In the machine room under a freezer, a fan draws room air through the condenser and blows it out at the rear. To the condenser's left the room is open, and warm air would return to the front there. Shut this gap.

The datum is the middle of the cabinet's front, on top of the base pan. The gap runs from the left side panel, at x = -307 mm, to the condenser's left cheek, 1 mm sheet at x = 17 to 18 mm whose front edge is 193 mm back. The deck is 235 mm up. The pan has M4 threads at x = -250 and -50 mm, 181 mm back.

The part goes in after the condenser, from the front, between flanges at x = ±268 mm. A drain tube of 12.5 mm already hangs from the deck at x = 0, 130 mm back, and ends 227 mm above the pan.

It bears only the fan's draught, in air of 5 to 35 °C plus the condenser's heat. Make 3,000 a year.

The draught is weak, so a single 1 mm sheet is enough. It is laser cut and folded once, from galvanised steel that needs no paint in this hidden place.

The wall is 324 mm wide. It ends 1 mm from the side panel and covers the front edge of the condenser's cheek. Its top stays 1 mm under the deck, so it slides in without scraping. A 20 mm foot points forward, where its two screws can be reached from the front.

The wall's left end belongs behind the cabinet's front flange. The baffle must therefore come in at least 38 mm too far right, and there its top would hit the drain tube. A notch 17.5 mm wide and 9 mm deep, 46 mm left of the drain, lets it pass when it is held 46 mm to the right. Behind the tube it is moved left into place.

The gaps and the notch leave about 750 mm² open, 5% of the fan's 135 mm opening.

The part in build123d (millimetres):

```python
"""Left baffle. z = 0 is the floor, 50 mm under the top of the base pan; y runs to the rear from the cabinet's front."""

from build123d import *

UP = (0, 0, 1)
CUT = Mode.SUBTRACT
SHEET = 1
CLEAR = 4.8
HALF = 308
PAN_Z = 50
DECK_Z = 285
DRAIN = (0, 130)
DRAIN_D = 12.5
DRAIN_END = 277
NUT_PITCH = 30
CONDENSER = Vector(116, 209, 167)
FIN_W = 32
SHROUD_W, SHROUD_Y = 198, (CONDENSER.Y - FIN_W / 2, 270)


def seats(way, points):
    """Places whose z axis points that way: where screw heads and bought parts sit."""
    return [Plane(p, z_dir=way).location for p in points]


def pair(middle, pitch=NUT_PITCH):
    return middle - pitch / 2, middle + pitch / 2


BAFFLE_SCREWS = seats(UP, [(x, SHROUD_Y[0] - 12, PAN_Z + SHEET) for x in (-250, -50, 230, 262)])


def run(section, axis, start, end, mode=Mode.ADD):
    """Extrudes a section, drawn in the two other coordinates, along x, y or z."""
    way = Vector(*(float(axis == k) for k in "xyz"))
    plane = {"x": Plane.YZ, "y": Plane.XZ, "z": Plane.XY}[axis]
    extrude(Pos(way * start) * (plane * section), amount=end - start, dir=way, mode=mode)


def shape(*corners):
    """A polygon; a corner's third number is its radius."""
    face = Face(Wire.make_polygon([c[:2] for c in corners]))
    for x, y, r in (c for c in corners if len(c) == 3):
        face = face.fillet_2d(r, [face.vertices().sort_by_distance((x, y, 0))[0]])
    return face


def oblong(x0, x1, y0, y1, *r):
    return shape((x0, y0, *r), (x1, y0, *r), (x1, y1, *r), (x0, y1, *r))


def fold(t, *line):
    """The section of a bent sheet, whose metal lies left of the line (right, if t < 0). A corner's third number is its inside radius, else t."""
    near = [Vector(*c[:2]) for c in line]
    n = [(b - a).normalized().rotate(Axis.Z, 90) for a, b in zip(near, near[1:])]
    far = [p + (a + b) * (t / (1 + a.dot(b))) for p, a, b in zip(near, n[:1] + n, n + n[-1:])]
    near, far = [(p.X, p.Y) for p in near], [(p.X, p.Y) for p in far]
    for k in range(1, len(line) - 1):
        r, outside = (*line[k], abs(t))[2], n[k - 1].cross(n[k]).Z * t > 0
        near[k] += (r + abs(t) * outside,)
        far[k] += (r + abs(t) * (not outside),)
    return shape(*near, *far[::-1])


def holes(d, *groups, depth=6):
    with Locations(*[p for group in groups for p in group]):
        Hole(d / 2, depth)


BAFFLE_SHIFT = 46  # the left one comes in so far aside, with its notch under the drain
hand = -1

y, near, far = SHROUD_Y[0], CONDENSER.X + hand * (SHROUD_W / 2 - SHEET), hand * (HALF - 2)
with BuildPart() as plate:
    run(fold(SHEET, (y - 20, PAN_Z), (y, PAN_Z), (y, PAN_Z + 24)), "x", near + hand * 4, hand * (HALF - 8))
    run(oblong(near, far, PAN_Z + 4, DECK_Z - 1, 2), "y", y - SHEET, y)
    run(oblong(*pair(DRAIN[0] - BAFFLE_SHIFT, DRAIN_D + 5), DRAIN_END - 2, DECK_Z + 5, 2), "y", y - SHEET, y, CUT)
    holes(CLEAR, BAFFLE_SCREWS)

result = plate.part
```
